On a portable gantry mill, this piece ties the right end of the bridge to its saddle. Taking x outward from the bed's centreline and z up from the rail seats, in mm: the saddle, 140 to each side, has a deck at z 77 and in front of it a step with an upright face up to z 115, holding M12 threads at x ±30 and ±125 and a 10 mm dowel at x 0, all at z 96. The bridge rests on the step up to z 385, its back flush with the step's face, with M12 threads at x -185, -110 and 30 in rows at z 135 and 365, and a 10 mm dowel at x -147, z 250. The dowels stand out 14 mm from the step and 15 mm from the bridge. Two gussets behind, at x ±70, have M10 threads at z 170 and 300. It sees 1.2 kN m about the bridge's length; weight matters, and twelve are needed a year.

Step and bridge share one plane, so a flat plate joins them. It is 350 x 308 x 30 mm, stands on the deck, and reaches from the saddle's outer edge to 25 mm beyond the innermost bridge screws.

In 6061-T6 it weighs about 9 kg, against 25 in steel. Through the row of four M12 holes and a dowel slot, about 286 mm of width is left, and 1.2 kN m gives 28 MPa before the gussets help.

The saddle's step already sets the bridge's height. Round dowel holes would fight it, so both dowels enter upright slots, 12 mm long and 10.02 wide, which locate the bridge only along its length. The gusset screws come from the front, where the bridge seats; their heads sink into counterbores 11 mm deep. The plate is milled on a vacuum plate, which leaves its edges free for the cutter. Its fourteen through holes would let the vacuum out, so they are drilled afterwards, with the plate clamped down on parallels.

The part in CadQuery (millimetres):

```python
"""Right upright."""

import cadquery as cq

BED_Z = 275
BRIDGE_Y, BRIDGE_Z = 390, 525
SADDLE_Y = 525
DOWEL_PLAY = 0.02
BRIDGE_WIDTH, BRIDGE_HEIGHT = 270, 110
LOWER_BOLT_IN = 20
GUIDE_H = 42
SADDLE_T = 35
SADDLE_TOP = GUIDE_H + SADDLE_T
STEP_Y = BRIDGE_Y + BRIDGE_HEIGHT - SADDLE_Y
STEP_Z = BRIDGE_Z - BRIDGE_WIDTH / 2 - BED_Z
STEP_BOLT_X, STEP_BOLT_Z = (30, 125), 96
UPRIGHT_W, UPRIGHT_T, UPRIGHT_IN = 350, 30, 35
UPRIGHT_TOP = STEP_Z + BRIDGE_WIDTH
BRIDGE_BOLT_OUT, BRIDGE_DOWEL_OUT = (-185, -110, 30), -147
GUSSET_X = 70
GUSSET_BOLT_Z = (170, 300)
METRIC = {10: (1.5, 11, 18, 16, 8), 12: (1.75, 13.5, 20, 18, 10)}
BOTH = (-1, 1)

STEP_BOLTS = [(s * x, STEP_BOLT_Z) for s in BOTH for x in STEP_BOLT_X]


def upright():
    rows = (STEP_Z + LOWER_BOLT_IN, UPRIGHT_TOP - LOWER_BOLT_IN)
    bridge_bolts = [(out, z) for out in BRIDGE_BOLT_OUT for z in rows]
    gusset_bolts = [(s * GUSSET_X, z) for s in BOTH for z in GUSSET_BOLT_Z]
    # The saddle gives the upright and the bridge their heights, so these dowels only locate them lengthwise.
    dowels = [(0, STEP_BOLT_Z), (BRIDGE_DOWEL_OUT, BRIDGE_Z - BED_Z)]
    return (
        cq.Workplane("XZ", origin=(0, STEP_Y, 0))
        .moveTo(-UPRIGHT_IN, (SADDLE_TOP + UPRIGHT_TOP) / 2)
        .rect(UPRIGHT_W, UPRIGHT_TOP - SADDLE_TOP)
        .extrude(-UPRIGHT_T)
        .pushPoints(STEP_BOLTS + bridge_bolts)
        .hole(METRIC[12][1])
        .pushPoints(gusset_bolts)
        .cboreHole(METRIC[10][1], METRIC[10][2], 11)
        .pushPoints(dowels)
        .slot2D(10 + 2, 10 + DOWEL_PLAY, 90)
        .cutBlind(-16)
    )


result = upright()
```
